- Stiffens a sliding box whose rear wall carries the door. The box is folded from 1.5 mm sheet and its corners are open, so a pull on the door would bend that wall away from the sides.
- Datum: the inner face of the rear wall, and the line of the slides' screws.
- Side walls: inner faces 193 mm apart. On each, an M4 slide screw passes through 47.5 mm in front of the rear wall; its nut goes on inside.
- Door screws, 2.9 mm tapping, pass through the rear wall 66 mm either side of the middle: one pair 6 mm above the line, one pair 52 mm below.
- The walls' upper edge lies 26 mm above the line.
- Load: 100 N pull on the door, shared by four screws.
- A bag lies inside; keep its room free.
- 40 a year.

The slides' screws and the upper door screws lie at nearly the same height, so one flat band can join them: a U that lines the rear wall and both sides. It uses screws that are there anyway and takes 1.5 mm of the bag's room.

It is laser-cut from 1.5 mm 5052 and bent twice. The legs are 59.5 mm long, 12 mm past the slide screws. The band is 28 mm high, from 12 mm below the line to 16 above, which stays under the box's edge.

Each upper door screw pulls with 25 N, about 30 mm from the leg. That bends the band by 750 N mm. At the screw's 3.2 mm hole the section has (28 - 3.2)·1.5²/6 = 9.3 mm³, so 80 MPa, or 160 if these two screws took the whole pull; 5052-H32 yields near 190. Side holes are 4.5 mm, to let the M4 screws find their place.

The part in OpenSCAD (millimetres):

```openscad
// Door stay. Ties the tub's rear wall, which carries the door, to the slides.
//
// Drawn where it sits in the robot, x to the rear and z up: the rear wall's inner face is at x = 342.5,
// the line of the slides' screws at z = 394, the box's middle at y = 0.

$fn = 96;
eps = 0.01;

TUB_X = [44, 344];
TUB_HALF = 98;
TUB_T = 1.5;
SLIDE_X = 30;
SLIDE_Z = 394;
SLIDE = [300, 12.7, 35];  // 35 x 300 full-extension ball slide
TUB_HOLES = [for (back = [265, 150, 35]) SLIDE_X + SLIDE[0] - back];
STAY_X = 283;
STAY_Z = [382, 410];
DOOR_SCREWS = [for (sy = [-1, 1], z = [342, 400]) [sy * 66, z]];
CLEAR_M4 = 4.5;
DOOR_SCREW_D = 3.2;
BEND_R = 2;  // inside the bend

x = TUB_X[1] - TUB_T;
y = TUB_HALF - TUB_T;

// Area from x = start to x = end, half as wide as half_width on each side, its two rear corners rounded.
module rounded_end(start, end, half_width, radius) {
    hull() {
        translate([start, -half_width])
            square([1, 2 * half_width]);
        for (sy = [-1, 1])
            translate([end - radius, sy * (half_width - radius)])
                circle(radius);
    }
}

// Section of the bent sheet, open to the front.
module bent_strip() {
    difference() {
        rounded_end(STAY_X, x, y, BEND_R + TUB_T);
        rounded_end(STAY_X - 1, x - TUB_T, y - TUB_T, BEND_R);
    }
}

module stay() {
    difference() {
        translate([0, 0, STAY_Z[0]])
            linear_extrude(STAY_Z[1] - STAY_Z[0])
                bent_strip();

        // Slide screws, through both sides
        translate([TUB_HOLES[2], -150, SLIDE_Z])
            rotate([-90, 0, 0])
                cylinder(d = CLEAR_M4, h = 300);

        // Door screws
        for (spot = DOOR_SCREWS)
            translate([x - TUB_T - eps, spot[0], spot[1]])
                rotate([0, 90, 0])
                    cylinder(d = DOOR_SCREW_D, h = TUB_T + 2 * eps);
    }
}

stay();
```
